- Two of these hold a 4.6 kg battery down in a robot that drops off kerbs. Allow 3 g upward, so 68 N on each.
- Datum: middle of the battery's underside.
- The battery is 140 mm wide and 90 high. Its case is plastic and varies a little, so a soft pad, 12 mm thick when free and 120 long, goes on top and should be squeezed to about 8.
- Seats for the feet: level surfaces at height 25 on both sides, each with an M5 thread 90 mm from the middle.
- Equipment plates higher up leave a gap 212 mm wide. The part has to lift out through it.
- Dry, closed compartment. 120 a year.

A stiff hoop with a soft pad holds the pack at a set height, where a webbing belt would depend on how hard somebody pulls it. It is S235 strip, 30 mm wide and 2 mm thick, laser cut, folded four times and zinc plated.

The legs stand 142 mm apart inside, 1 mm clear of the case on each side. The top's underside is 73 mm above the feet's seats, which is 8 mm over the battery, so screwing the feet down squeezes the pad by a third.

With 68 N spread over the pad, the top bends to 68 × (142/4 - 120/8) = 1,394 N mm. On a section of 30 × 2 mm that is 70 MPa, so it needs no rib.

The feet end 102 mm from the middle, 4 mm inside the gap above. Their corners are rounded to 4 mm for the hands that lift it out. The 6.6 mm holes take up the scatter of four bends.

The model, in FreeCAD:

```python
"""Battery strap. z = 0 is the underside of its feet, 25 mm above the battery's underside; y = 0 is the middle of the strip."""

import FreeCAD as App
import Part
from FreeCAD import Vector

SIDES = (-1, 1)
WIDE = {4: 5.5, 5: 6.6}  # clearance holes that take up the scatter of bends and welds
CROSS_X = 90
CROSS_H = 25
BATTERY = (140, 260, 90)
TRAY_FOOT = 102
TRAY_PLAY = 1
STRAP_W = 30
STRAP_T = 2
PAD_GAP = 8
STRAP_H = BATTERY[2] + PAD_GAP - CROSS_H


def ears(at, dx=0, dy=0):
    """The two screw holes of a unit that stands at this place."""
    return [(at[0] + s * dx, at[1] + s * dy) for s in SIDES]


def strip(points, t, r):
    """Section of a bent sheet: one face runs through the points, the metal lies to their left, r is the inside radius."""
    face = [Vector(x, 0, z) for x, z in points]
    ways = [(b - a).normalize() for a, b in zip(face, face[1:])]
    left = [Vector(-w.z, 0, w.x) for w in ways]
    back = [face[0] + left[0] * t, *(p + (a + b) * (t / (1 + a.dot(b))) for p, a, b in zip(face[1:], left, left[1:])), face[-1] + left[-1] * t]
    sides = []
    for points, convex in ((face, 1), (back, -1)):
        edges = []
        start = points[0]
        for corner, a, b in zip(points[1:], ways, ways[1:]):
            radius = r + t if convex * a.cross(b).y < 0 else r
            reach = radius * (b - a).Length / (b + a).Length
            middle = corner + (b - a).normalize() * (radius * (2 / (b + a).Length - 1))
            edges.append(Part.LineSegment(start, corner - a * reach).toShape())
            start = corner + b * reach
            edges.append(Part.Arc(corner - a * reach, middle, start).toShape())
        edges.append(Part.LineSegment(start, points[-1]).toShape())
        sides.append(edges)
    first = Part.LineSegment(back[0], face[0]).toShape()
    last = Part.LineSegment(face[-1], back[-1]).toShape()
    return Part.Face(Part.Wire([*sides[0], last, *reversed(sides[1]), first]))


leg, top = BATTERY[0] / 2 + TRAY_PLAY, STRAP_H
section = strip([(-TRAY_FOOT, 0), (-leg, 0), (-leg, top), (leg, top), (leg, 0), (TRAY_FOOT, 0)], STRAP_T, STRAP_T)
strap = section.translated(Vector(0, -STRAP_W / 2, 0)).extrude(Vector(0, STRAP_W, 0))
strap = strap.makeFillet(4, [e for e in strap.Edges if abs(e.CenterOfMass.x) > TRAY_FOOT - 1 and e.BoundBox.ZLength > STRAP_T / 2])
for x, y in ears((0, 0), dx=CROSS_X):
    strap = strap.cut(Part.makeCylinder(WIDE[5] / 2, STRAP_T + 2, Vector(x, y, -1)))

result = strap
Part.show(result)
```
